Finished slide baskets are pushed to the left by a toothed bar with a stroke of 104 mm. Please design that bar; 200 a year.

Datum: x from the machine's centre, y = 0 on the bar's centreline, z = 0 on its underside, all in the drawn-back position.

- A stainless pinion, module 1, 36 teeth, 20°, 6 mm wide, turns at x = 52, y = −23.
- The bar slides in an acetal channel 12.1 wide and 8.1 high, from x = 26 to 73. The channel is open below: the bar lies on a bare aluminium plate, from x = 28.5 to 135.
- Its left end, at x = 25, carries a pusher plate on one central M4 × 12 countersunk screw; the plate is 4 mm thick.
- A 5.5 mm screw head (M3) on top must meet a stop in the channel at x = 52.25 after 105 mm, 1 mm beyond the stroke.

The pinion gives 20 N running and 26 N at stall. There is solvent vapour and no regular greasing.

The channel sets the section: 12 × 8 mm leaves 0.1 mm of play each way. That is a stock flat bar, so the part is sawn to length, toothed and tapped. Brass C360 runs against a stainless pinion and an acetal guide without regular grease, and cuts cleanly. Dry on the aluminium plate it is a poorer pair and may scuff, but the load there is only the bar's weight, about 1 N, and about 3 N on the plate's edge at full reach.

The pinion's pitch circle touches the bar at y = −23 + 18 = −5, so the teeth stand in the −y edge. Over the stroke the pinion meets the bar from x = 52 to 156. The 39 gaps run from 42.6 to 162, which keeps teeth in mesh in the overrun at the far end too. The first gap serves the overrun behind the drawn-back position: the pusher stops on the guide only after 1 mm, and by then the tip of the next pinion tooth would overlap an uncut edge by 0.1 mm (it reaches 19 × cos 25.8° = 17.1 from the pinion's axis, and the edge lies at 17). Each gap is 0.1 mm wide of nominal, for backlash. At 26 N on 6 mm of width, the root stress is about 26 / (6 × 0.4) = 11 MPa.

The stop screw's place follows from the stop: 52.25 + 2.75 + 105 = 160. The bar ends 4 mm beyond it. An M4 thread, 11 deep, in the left end takes the pusher.

The part in CadQuery (millimetres):

```python
"""Rack."""

import math
import cadquery as cq

EXPELLER_AT = (52, -4)
EXPEL = 104
MODULE = 1
BACKLASH = 0.1
RACK_X, RACK_W, RACK_H, RACK_STOP_X = (25, 164), 12, 8, 160


def tan(degrees):
    return math.tan(math.radians(degrees))


def size(span):
    return span[1] - span[0]


RACK_GAPS = [EXPELLER_AT[0] + k * math.pi * MODULE for k in range(-3, math.ceil(EXPEL / math.pi / MODULE) + 2)]  # the first clears the pinion when the pusher meets the guide


def make_rack():
    line = MODULE - RACK_W / 2
    half = lambda depth: (math.pi * MODULE / 2 + BACKLASH) / 2 - depth * tan(20)
    gap = (
        cq.Workplane("XY")
        .polyline([
            (-half(-MODULE), -MODULE),
            (half(-MODULE), -MODULE),
            (half(1.25 * MODULE), 1.25 * MODULE),
            (-half(1.25 * MODULE), 1.25 * MODULE),
        ])
        .close()
        .extrude(RACK_H)
    )
    gaps = cq.Workplane("XY").pushPoints([(x, line) for x in RACK_GAPS]).eachpoint(lambda loc: gap.val().moved(loc))
    end_hole = cq.Workplane("YZ", origin=(RACK_X[0], 0, RACK_H / 2)).circle(4 / 2).extrude(11)
    stop_hole = cq.Workplane("XY", origin=(RACK_STOP_X, 0, 0)).circle(3 / 2).extrude(RACK_H)
    return (
        cq.Workplane("XY")
        .box(size(RACK_X), RACK_W, RACK_H, centered=(False, True, False))
        .translate((RACK_X[0], 0, 0))
        .cut(gaps)
        .cut(end_hole)
        .cut(stop_hole)
    )


result = make_rack()
```
